- Two of these hold the front of a lift frame's top plate at the same height as the plate behind them, which supports it at 90 mm.
- Datum: the base's upper face, on the post's axis.
- Each plate has a seat 9 mm across and 3 mm deep, with a 0.3 mm chamfer, and an M6 clearance hole through its middle.
- The M6 screws reach 7.5 mm past each plate's face.
- Compression: up to 270 N on each.
- Room: 16 mm across, because a mounting screw's head sits alongside.
- Clean-room air, no coating that can flake.
- Needed: 600 a year.

Length is the one size that matters: the shoulders stand 90 mm apart, to match the support behind. Turning gives it directly, from 12.7 mm ground bar whose outside needs no more work. Stainless 303 cuts well and, passivated, needs no coating.

Each end has a spigot 8.96 mm across for the 9 mm seat. It is 2.5 mm long in a 3 mm deep seat, so the shoulder carries the load and not the spigot's end. The shoulder's ring, from 9.6 to 12.1 mm, is 43 mm²; 270 N on it is about 6 MPa.

The M6 thread is 13 mm deep from the spigot's end. The screw uses 10 mm of it. Both ends are alike, so the post fits either way up.

The model, in FreeCAD:

```python
"""Post."""

import math
import FreeCAD as App
import Part
from FreeCAD import Vector

M6_D = 6
M6_PITCH = 1
M6_CORE = 5
DRILL_POINT = 140
CHIP_ROOM = 3  # pitches of core hole under a blind thread
MOUTH = 0.4  # chamfer of tapped holes
PILOT_PLAY = 0.04  # comes off the posts' spigots
CLEAR_H = 90  # between base and top plate
POST_D = 12.7
POST_SEAT_D = 9
POST_SPIGOT_L = 2.5
POST_CHAMFER = 0.3
POST_THREAD = 13


def drilled(d, depth):
    """A drill's shape, hanging from the origin."""
    point = d / 2 / math.tan(math.radians(DRILL_POINT / 2))
    hole = Part.makeCylinder(d / 2, depth, Vector(0, 0, -depth))
    return hole.fuse(Part.makeCone(0, d / 2, point, Vector(0, 0, -depth - point)))


def tapped(d, pitch, core, depth):
    """A tapped hole's shape, hanging from the origin."""
    thread = Part.makeCylinder(d / 2, depth, Vector(0, 0, -depth))
    mouth = Part.makeCone(d / 2, d / 2 + MOUTH, MOUTH, Vector(0, 0, -MOUTH))
    return drilled(core, depth + CHIP_ROOM * pitch).multiFuse([thread, mouth]).removeSplitter()


def rims(shape, d, *heights):
    """The circular edges of that diameter at those heights."""
    circles = [e for e in shape.Edges if isinstance(e.Curve, Part.Circle)]
    return [
        e for e in circles
        if abs(2 * e.Curve.Radius - d) < 1e-4 and any(abs(e.Curve.Center.z - z) < 1e-4 for z in heights)
    ]


ends = (-POST_SPIGOT_L, CLEAR_H + POST_SPIGOT_L)
spigot_d = POST_SEAT_D - PILOT_PLAY
post = Part.makeCylinder(POST_D / 2, CLEAR_H)
spigots = Part.makeCylinder(spigot_d / 2, CLEAR_H + 2 * POST_SPIGOT_L, Vector(0, 0, ends[0]))
post = post.fuse(spigots).removeSplitter()
post = post.makeChamfer(POST_CHAMFER, rims(post, POST_D, 0, CLEAR_H) + rims(post, spigot_d, *ends))

hole = tapped(M6_D, M6_PITCH, M6_CORE, POST_THREAD)
bottom = hole.rotated(Vector(0, 0, 0), Vector(1, 0, 0), 180).translated(Vector(0, 0, ends[0]))
top = hole.translated(Vector(0, 0, ends[1]))
post = post.cut(bottom).cut(top)

result = post
Part.show(result)
```
